Main frame at a target drone's tail joint. Fixed shells end at the seam; the removable cone starts there, held by six radial M4 screws 5.5 mm aft of it. Skins are 1.2 mm.

Heights from the wing chord plane, widths from the centreline:
- body: rounded rhombus, 410 wide, from -150 to 296
- keel 40 wide, top -134; spine 30 wide, underside 278
- fins: 39 thick, rising at 43.5° from height 202, starting 76 along
- fin cross-piece: bears 12 mm aft of the seam; 10 mm dowels at ±68.5, height 223, end flush there, and M6 screws in 6.6 mm holes hold the cross-piece to them
- engine shelf: 6 thick, mid-height 82, 50 mm tabs at ±45
- web under it: 9 thick, 50 mm tabs at heights 35 and -70
- servo plates: M4 at (±56, 205.5) and (±83.5, 176.5)
- servo leads at (±42, 165)

Engines push 780 N forward; at 8 g they weigh 570 N, 206 mm behind. 120 a year.

One frame must glue to the fixed shells and also take screws from the cone. That sets its thickness: 6 mm ahead of the seam for the bond and 12 mm behind it for the screws, 18 mm in all. At that depth it is routed from plywood. Six threaded brass bushes go into 5.1 mm holes drilled through the rim.

Four windows with 8 mm corners lighten it. They leave an upright bar 28 mm wide and a crossbar 34 mm high, placed where the web's and shelf's tabs enter. So the thrust and the engines' moment, 570 N x 0.206 m = 117 N·m, arrive in solid wood.

A router cannot cut a sharp inside corner. The tab slots therefore have round ends, and the keel and spine notches have relieved corners. The fins pass through openings 44 mm wide, about 2.5 mm clear on each face. The dowel holes are 10.2 mm. With 0.1 mm of play there and 0.3 mm round the M6 screws, the dowels place the cross-piece within 0.4 mm.

CAD program (build123d, mm):

```python
"""Tail frame. X is to the right, Y up from the wing chord plane, Z aft from the frame's mid-thickness, which lies 3 mm aft of the seam."""

import math
from collections import namedtuple
from functools import cache
from build123d import *

def sin(degrees):
    return math.sin(math.radians(degrees))


def cos(degrees):
    return math.cos(math.radians(degrees))


def tan(degrees):
    return math.tan(math.radians(degrees))


RIGHT, LEFT = 1, -1
UPPER, LOWER = 1, -1
SKIN = 1.2
BOND = 0.15  # epoxy line
PLAY = 0.25  # of a tab in its slot
PLY = 6
CLEAR = {3: 3.4, 4: 4.5, 5: 5.5, 6: 6.6, 8: 9}  # clearance holes
PITCH = {3: 0.5, 4: 0.7, 5: 0.8, 6: 1, 8: 1.25}
INSERT = {3: (4, 6), 4: (5, 8)}  # brass inserts: outside, length
LEAD_IN = 0.4
EYE_SINK = 2  # at the mouth of a sunk bore; this frame has none
RIDGE, BELLY = 296, -150
BARREL = (213, RIDGE, BELLY, 48)
CORNERS = (0.54, 0.59, 0.33)  # radii at ridge, side and keel, as shares of the half width
ROWS = {
    "nose": [(0, 3, 3, -3, 0), (8, 20, 20, -19, 0), (28, 39, 41, -36, 2), (70, 62, 71, -54, 5), (190, 106, 130, -86, 13), (350, 150, 188, -113, 24), (600, 193, 260, -139, 39), (740, 208, 287, -147, 45), (840, *BARREL), (930, *BARREL)],
    "tail": [(2360, *BARREL), (2450, *BARREL), (2720, 212, RIDGE, BELLY, 46), (2990, 208, RIDGE, BELLY, 43), (3080, 204, RIDGE, BELLY, 44), (3200, 182, 287, -124, 62), (3330, 150, 270, -66, 90), (3440, 118, 248, 4, 120), (3530, 78, 224, 82, 150), (3580, 38, 200, 138, 170), (3596, 15, 186, 162, 175), (3600, 3, 179, 173, 176)],
}
FRAME_WIDTH = 22
TAIL_FRAME = (3042, 3060)
SPINE_WIDTH, SPINE_FOOT, KEEL_WIDTH, KEEL_TOP = 30, 278, 40, -134  # longerons inside the body's ridge and belly
ROOT_LE = 1345
FIN_LE = 2825
FIN_VERTEX = 202
FIN_ANGLE = 43.5
FIN_HINGE = 375
YOKE_END = 74
YOKE_EAR = (64, 32)
YOKE_TIE_D = 10
TAIL_SERVO_S = 36
SERVO_PLATE_T = 8
PLATE_SCREW_N = (36, 76)
Servo = namedtuple("Servo", "length width nose below above ear flange screw across shaft flats seat arm")
FLIGHT_SERVO = Servo(65, 30, 15, 44, 12, 10, 3, 4, 16, 8, 6, 17, 5)
ENGINE_Z = 108
BEAM_HEIGHT = 46
SHELF_TOP = ENGINE_Z - BEAM_HEIGHT / 2
WEB_T = 9
FIN = Pos(FIN_LE, 0, FIN_VERTEX) * Rot(FIN_ANGLE, 0, 0)
FORE, AFT, UP, DOWN, OUT, IN = (Vector(v) for v in ((-1, 0, 0), (1, 0, 0), (0, 0, 1), (0, 0, -1), (0, 1, 0), (0, -1, 0)))


def aim(origin, z, x=None):
    return Plane(origin, x_dir=x, z_dir=z).location


def spot(frame, *point):
    return (frame * Pos(*point)).position


def way(frame, *direction):
    return spot(frame, *direction) - frame.position


def station(x):
    """A frame across the fuselage: its X is the aircraft's Y, its Y is up."""
    return aim((x, 0, 0), AFT, OUT)


def sheet(thickness):
    return Plane.XY.offset(-thickness / 2)


Bore = namedtuple("Bore", "at along d depth kind", defaults=["through"])  # kind: through, blind, tap, tap through, ream, ream through, sunk through


def drill(bores):
    """Cuts the bores from the part being built; a blind one ends in the drill's point."""
    for b in bores:
        plane = Plane(b.at, z_dir=b.along)
        add(Solid.make_cylinder(b.d / 2, b.depth + 1, plane.offset(-1)), mode=Mode.SUBTRACT)
        if mouth(b):
            add(Solid.make_cone(b.d / 2 + mouth(b), b.d / 2, mouth(b), plane), mode=Mode.SUBTRACT)
        if "through" not in b.kind:
            core, more = pilot(b)
            if more:
                add(Solid.make_cylinder(core / 2, more, plane.offset(b.depth)), mode=Mode.SUBTRACT)
            add(Solid.make_cone(core / 2, 0, core / 2 / tan(59), plane.offset(b.depth + more)), mode=Mode.SUBTRACT)


def mouth(bore):
    return LEAD_IN if "ream" in bore.kind else EYE_SINK if "sunk" in bore.kind else 0


def pilot(bore):
    """The drill for a bore, and how much deeper it goes."""
    if "tap" in bore.kind:
        return round(bore.d - PITCH[bore.d], 2), 3 * PITCH[bore.d]
    return (math.floor((bore.d - 0.15) * 4) / 4, 1 if "through" in bore.kind else 0.5) if "ream" in bore.kind else (bore.d, 0)


def insert_bore(place, size, wood=False):
    """The seat of a brass insert whose mouth is at place; in wood it is bonded, in plastics set hot."""
    outside, length = INSERT[size]
    return Bore(place.position, way(place, 0, 0, -1), outside + 0.1 * wood, length + 1, "blind")


def both_sides(bores):
    flip = lambda v: Vector(Vector(v).X, -Vector(v).Y, Vector(v).Z)
    return [*bores, *(b._replace(at=flip(b.at), along=flip(b.along)) for b in bores)]


def seen_from(frame, bores):
    back = frame.inverse()
    return [b._replace(at=spot(back, *b.at), along=way(back, *b.along)) for b in bores]


def blend(rows, count=36):
    """Rows at even steps, on curves that pass through the given ones and never overshoot them."""
    steps = [math.hypot(b[0] - a[0], 2 * (b[1] - a[1])) for a, b in zip(rows, rows[1:])]
    rates = [[(v - u) / h for u, v in zip(a, b)] for a, b, h in zip(rows, rows[1:], steps)]
    slopes = [rates[0], *([2 * p * q / (p + q) if p * q > 0 else 0 for p, q in zip(a, b)] for a, b in zip(rates, rates[1:])), rates[-1]]
    out = []
    for i in range(count):
        s, k = i * sum(steps) / (count - 1), 0
        while k < len(steps) - 1 and s > steps[k]:
            s, k = s - steps[k], k + 1
        t, h = s / steps[k], steps[k]
        out.append([(1 + 2 * t) * (1 - t) ** 2 * a + t * (1 - t) ** 2 * h * p + t * t * (3 - 2 * t) * b + t * t * (t - 1) * h * q for a, b, p, q in zip(rows[k], rows[k + 1], slopes[k], slopes[k + 1])])
    return out


def row_at(x):
    return min(blend(ROWS["nose" if x < ROOT_LE else "tail"], 1500), key=lambda row: abs(row[0] - x))[1:]


def corners(row, insets=(0, 0, 0)):
    """Ridge, side and keel circle: (y, z, radius)."""
    half, ridge, keel, widest = row
    a, b, c = (half * share for share in CORNERS)
    return [(0, ridge - a, a - insets[0]), (half - b, widest, b - insets[1]), (0, keel + c, c - insets[2])]


def flank(a, b):
    """Elevation of the normal of the flat between two corner circles."""
    return math.degrees(math.atan2(b[1] - a[1], b[0] - a[0]) + math.acos((a[2] - b[2]) / math.dist(a[:2], b[:2])))


def half_rim(circles):
    """Arcs and flats from the ridge down the right side to the keel, in a station's frame."""
    angles = [90, flank(*circles[:2]), flank(*circles[1:]), -90]
    arcs = [[Vector(y + r * cos(t), z + r * sin(t)) for t in (a, (a + b) / 2, b)] for (y, z, r), a, b in zip(circles, angles, angles[1:])]
    return [Edge.make_three_point_arc(*arcs[0]), Edge.make_line(arcs[0][2], arcs[1][0]), Edge.make_three_point_arc(*arcs[1]), Edge.make_line(arcs[1][2], arcs[2][0]), Edge.make_three_point_arc(*arcs[2])]


def as_cubic(edge):
    """An arc as one cubic, which lofts more evenly."""
    if edge.geom_type == GeomType.LINE:
        return edge
    reach = 4 / 3 * math.tan(edge.length / edge.radius / 4) * edge.radius
    return Edge.make_bezier(edge @ 0, edge @ 0 + (edge % 0) * reach, edge @ 1 - (edge % 1) * reach, edge @ 1)


def half_section(rim, skirt=0):
    """The right half, closed on the centre plane, or by a drafted skirt beyond it."""
    ridge, keel = rim[0] @ 0, rim[-1] @ 1
    back = [keel, *([keel + Vector(-skirt, -skirt / 10), ridge + Vector(-skirt, skirt / 10)] if skirt else []), ridge]
    return Wire([*rim, *(Edge.make_line(p, q) for p, q in zip(back, back[1:]))])


def outline(inset, row=BARREL):
    rim = half_rim(corners(row, [inset] * 3))
    return Face(Wire([*rim, *(edge.mirror(Plane.YZ) for edge in rim[::-1])]))


def hull(end, inset=0, skirt=0):
    """The right half of the nose or the tail, inset square to its skin."""
    rows, sections = blend(ROWS[end]), []
    for k, row in enumerate(rows):
        a, b = rows[max(k - 1, 0)], rows[min(k + 1, len(rows) - 1)]
        slopes = [sign * (b[i] - a[i]) / (b[0] - a[0]) for i, sign in ((2, 1), (1, 1), (3, -1))]
        shift = inset * slopes[1] / math.hypot(1, slopes[1])
        insets = [inset * math.hypot(1, m) - m * shift for m in slopes]
        rim = [as_cubic(edge) for edge in half_rim(corners(row[1:], insets))]
        sections.append(half_section(rim, skirt).moved(station(row[0] + shift)))
    return Solid.make_loft(sections)


def on_skin(body, point, toward):
    """A place on the body's surface, seen along toward; its Z points out."""
    hit, normal = max(body.find_intersection_points(Axis(point, toward)), key=lambda found: found[0].dot(toward))
    return aim(hit, normal if normal.dot(toward) > 0 else -normal)


@cache
def skin_screws(end, x, shares):
    """Places on the flats of the right side; shares are (flat, how far along it)."""
    rim, frame = half_rim(corners(row_at(x))), station(x)
    flats = [(rim[1 if flat == UPPER else 3], share) for flat, share in shares]
    return [on_skin(hull(end), spot(frame, *(edge @ share)), way(frame, -(edge % 0).Y, (edge % 0).X, 0)) for edge, share in flats]


def tail_screws():
    return skin_screws("tail", TAIL_FRAME[1] - 6.5, ((UPPER, 0.55), (LOWER, 0.2), (LOWER, 0.85)))


def under_skin(places):
    return [p * Pos(0, 0, -SKIN - 2 * BOND) for p in places]


RUDDER = FIN * Pos(FIN_HINGE, 0, 0)
SERVO_PLATE = aim((0, TAIL_SERVO_S + FLIGHT_SERVO.flange + SERVO_PLATE_T / 2, 0), OUT, AFT)
BOTTOM, TOP, START = (Align.CENTER, Align.MIN), (Align.CENTER, Align.MAX), (Align.MIN, Align.CENTER)


def longeron_notches(spine=True, keel=True, relief=0):
    with BuildSketch() as notches:
        for wanted, width, z, align in ((spine, SPINE_WIDTH, SPINE_FOOT, BOTTOM), (keel, KEEL_WIDTH, KEEL_TOP, TOP)):
            if wanted:
                with Locations((0, z)):
                    Rectangle(width + 2 * PLAY, 30, align=align)
                    if relief:
                        with GridLocations(width - relief, 0, 2, 1):
                            Circle(relief)
    return notches.sketch


def yoke_point(s, n, side=RIGHT):
    return (side * (s * cos(FIN_ANGLE) + n * sin(FIN_ANGLE)), s * sin(FIN_ANGLE) - n * cos(FIN_ANGLE))


YOKE_EARS = [yoke_point(*YOKE_EAR, side) for side in (RIGHT, LEFT)]


def fin_notches(half, hole, relief=0):
    with BuildSketch() as notches:
        for angle in (FIN_ANGLE, 180 - FIN_ANGLE):
            with Locations(Pos(0, FIN_VERTEX) * Rot(0, 0, angle) * Pos(YOKE_END - 1, 0)):
                RectangleRounded(80, 2 * half, relief or 1, align=START)
        with Locations(*((y, FIN_VERTEX + z) for y, z in YOKE_EARS)):
            Circle(hole / 2)
    return notches.sketch


SHELF_TAB_Y, TAIL_WEB_TABS, TAIL_SERVO_LEAD = (-45, 45), (35, -70), (42, 165)


def plate_screw_spots():
    return [spot(RUDDER * SERVO_PLATE, TAIL_FRAME[1] - FIN_LE - FIN_HINGE, n, 0) for n in PLATE_SCREW_N]


def tail_frame_bores():
    return seen_from(station(sum(TAIL_FRAME) / 2), both_sides([insert_bore(p, 4, wood=True)._replace(depth=28, kind="through") for p in under_skin(tail_screws())]))


thick, row = TAIL_FRAME[1] - TAIL_FRAME[0], row_at(TAIL_FRAME[1])
with BuildSketch() as windows:
    add(outline(FRAME_WIDTH - 3, row))
    with Locations((0, SHELF_TOP - PLY / 2)):
        Rectangle(500, 34, mode=Mode.SUBTRACT)
    with Locations((0, TAIL_SERVO_LEAD[1] - 2)):
        Rectangle(500, 400, align=BOTTOM, mode=Mode.SUBTRACT)
    with Locations((0, KEEL_TOP + 18)):
        Rectangle(500, 400, align=TOP, mode=Mode.SUBTRACT)
    Rectangle(28, 400, mode=Mode.SUBTRACT)
    offset(amount=-8)
    offset(amount=8)
    with Locations(*((side * TAIL_SERVO_LEAD[0], TAIL_SERVO_LEAD[1]) for side in (RIGHT, LEFT))):
        Circle(14)
    with Locations((0, 250)):
        Circle(17)
with BuildPart() as frame:
    with BuildSketch(sheet(thick)):
        add(outline(SKIN + 0.1, row))
        add(windows.sketch, mode=Mode.SUBTRACT)
        add(longeron_notches(relief=3.5), mode=Mode.SUBTRACT)
        add(fin_notches(22, YOKE_TIE_D + 0.2, relief=3.5), mode=Mode.SUBTRACT)
        with Locations(*((y, SHELF_TOP - PLY / 2) for y in SHELF_TAB_Y)):
            SlotOverall(50 + PLY + 1, PLY + PLAY, mode=Mode.SUBTRACT)
        with Locations(*((0, z) for z in TAIL_WEB_TABS)):
            SlotOverall(50 + WEB_T + 1, WEB_T + PLAY, rotation=90, mode=Mode.SUBTRACT)
        with Locations(*((side * p.Y, p.Z) for side in (RIGHT, LEFT) for p in plate_screw_spots())):
            Circle(CLEAR[4] / 2, mode=Mode.SUBTRACT)
    extrude(amount=thick)
    drill(tail_frame_bores())

result = frame.part
```
